The rear post of a delivery robot, and the rear half of the band round its base just under the deck, need an outer skin whose face can be wiped without a seam between the two. Measured from the drive axle, centre line and floor: the base is 545 mm wide, ends at 340 and has 30 mm corners; the band fills the gap from 365 to 397 high, with M4 screws on the sides at 20 and 240 back, 381 high. The post is 190 wide with 15 mm corners and ends under a cap at 1,085. Its inner closing plate faces the skin at 283.5 back, with M4 screws at 80 sideways, 510, 735 and 960 high. Inside are tubes out to 65 sideways and, from 1,045 up, a bracket 187 wide with M6 threads at 1,064 high, 305.5 back. The skin must come off straight rearward with the shelves in place. Yearly need: 300.

A seamless face means post and band come from one sheet, here a T-shaped blank of 1.5 mm aluminium, laser-cut, bent and powder coated.

The difficulty is that the post bends at 190 mm width and the band at 545. A slit 1.5 mm high at each side parts them, and a flat bridge 156 mm wide joins them between the post's round corners. Each can then be bent by itself.

The post's sides end in lips 25 mm wide, with pressed-in M4 nuts for the screws from the closing plate. The lips' inner edges are 70 mm out, so they pass the tubes with 5 mm to spare. They stop at 1,040 mm, 5 mm below the bracket. That lets the skin slide straight off.

The band is 30 mm high, which leaves 1.5 mm below it and 0.5 mm above. The slits are the weak place if the post's load reaches the skin, so they remain to be tested.

CAD program (CadQuery, mm):

```python
"""Post cover."""

import cadquery as cq


def both(v):
    return (-v, v)


def grid(xs, ys):
    return [(x, y) for x in xs for y in ys]


def moved(points, dx, dy):
    return [(x + dx, y + dy) for x, y in points]


COVER_T, PLATE_T = 1.5, 3
COVER_BEND = 2
GAP = 0.5  # between cut or folded pieces, before their powder coat
EDGE_BREAK = 0.3  # on the cut edges that a hand meets
CLEAR = {3: 3.4, 4: 4.5, 5: 5.5, 6: 6.6, 8: 9}  # clearance holes
CLINCH = {3: (4.2, 6.3, 1.5), 4: (5.4, 7.9, 2), 5: (6.4, 8.7, 2), 6: (8.7, 11, 4)}  # self-clinching nuts: hole, body, height
RIVET_HEAD = 1.5
BASE_W, BASE_R = 545, 30
BASE_L = 680
SEAM_Z = 365
TOP_Z = 400
TOP_PLATE_Z = TOP_Z - PLATE_T
SEAM = 1.5
BAND_Z = SEAM_Z + SEAM
END = BASE_L / 2
COVER_SCREW_Y = (-240, -20, 20, 240)
BAND_SCREW_Z = 381
COLUMN_W, COLUMN_R, COLUMN_TOP = 190, 15, 1085
COLUMN_D = 58
BACK_Y = COLUMN_D - END  # the closing plate's face that looks away from the skin
LIP_W = 25
LIP_TOP = 1040
LIP_SCREWS = grid(both(80), (510, 735, 960))
SIDE_SCREW_Z = 1064
SPINE_D = 40
SPINE_BACK = BACK_Y - COVER_T - RIVET_HEAD
SPINE_Y = SPINE_BACK - SPINE_D / 2
BRACKET_Y = SPINE_Y - 0.5


def folded(width, y, t, radius, z, high):
    """A sheet folded to a U around the rear: its outer faces are width apart, and its legs end at y."""
    x, inner = width / 2, radius - t
    return (
        cq.Workplane("XY", origin=(0, 0, z))
        .moveTo(-x, y)
        .lineTo(-x, radius - END)
        .tangentArcPoint((radius, -radius))
        .lineTo(x - radius, -END)
        .tangentArcPoint((radius, radius))
        .lineTo(x, y)
        .lineTo(x - t, y)
        .lineTo(x - t, radius - END)
        .tangentArcPoint((-inner, -inner))
        .lineTo(radius - x, t - END)
        .tangentArcPoint((-inner, inner))
        .lineTo(t - x, y)
        .close()
        .extrude(high)
    )


def deburred(sheet, t, edge):
    """A folded sheet with the cut edges of its outline and windows broken on both faces; an edge of 0 leaves it as the laser does."""
    if not edge:
        return sheet
    cut_faces = [f for f in sheet.faces().vals() if f.Area() < t * f.outerWire().Length() / 2]
    rims = [rim for face in cut_faces for rim in face.Edges()]
    outline = [rim for rim in rims if sum(rim.isSame(other) for other in rims) == 1]
    return sheet.newObject(outline).chamfer(edge)


def make_post_cover(edge=EDGE_BREAK):
    """One blank: the post's face runs on into the top band of the base; z = 0 is the band's lower edge, and the robot's rear is toward -y."""
    x, lip, band, top = COLUMN_W / 2, BACK_Y - COVER_T, TOP_PLATE_Z - GAP - BAND_Z, COLUMN_TOP - GAP - BAND_Z
    corner, lip_top = COVER_BEND + COVER_T, LIP_TOP - BAND_Z
    low = (True, True, False)

    half_ring = folded(BASE_W, -GAP, COVER_T, BASE_R, 0, band)
    # bridge between the two relief slits
    bridge = cq.Workplane("XY", origin=(0, COVER_T / 2 - END, band)).box(
        COLUMN_W - 2 * COLUMN_R - 4, COVER_T, SEAM, centered=low
    )
    lipped_h = lip_top - band - SEAM
    lipped = (
        cq.Workplane("XY", origin=(0, -END, band + SEAM))
        .box(COLUMN_W, lip + END, lipped_h, centered=(True, False, False))
        .edges("|Z and <Y")
        .fillet(COLUMN_R)
        .edges("|Z and >Y")
        .fillet(corner)
        .faces("|Z")
        .shell(-COVER_T)
    )
    between_lips = cq.Workplane("XY", origin=(0, lip, band + SEAM)).box(
        2 * (x - LIP_W), 2 * corner, lipped_h, centered=low
    )
    upper = folded(COLUMN_W, lip, COVER_T, COLUMN_R, lip_top, top - lip_top)
    # relief where the lips end
    relief = cq.Workplane("XY", origin=(0, lip, lip_top)).box(2 * COLUMN_W, 2 * (corner + 1), 2, centered=low)

    cover = half_ring.union(bridge).union(lipped.cut(between_lips)).union(upper).cut(relief)
    cover = deburred(cover, COVER_T, edge)

    band_screws = (
        cq.Workplane("YZ")
        .pushPoints([(y, BAND_SCREW_Z - BAND_Z) for y in COVER_SCREW_Y if y < 0])
        .circle(CLEAR[4] / 2)
        .extrude(BASE_W, both=True)
    )
    lip_screws = (
        cq.Workplane("XZ", origin=(0, lip, 0))
        .pushPoints(moved(LIP_SCREWS, 0, -BAND_Z))
        .circle(CLINCH[4][0] / 2)
        .extrude(COVER_T)
    )
    side_screws = (
        cq.Workplane("YZ")
        .pushPoints([(BRACKET_Y, SIDE_SCREW_Z - BAND_Z)])
        .circle(CLEAR[6] / 2)
        .extrude(COLUMN_W, both=True)
    )
    return cover.cut(band_screws).cut(lip_screws).cut(side_screws)


result = make_post_cover()
```
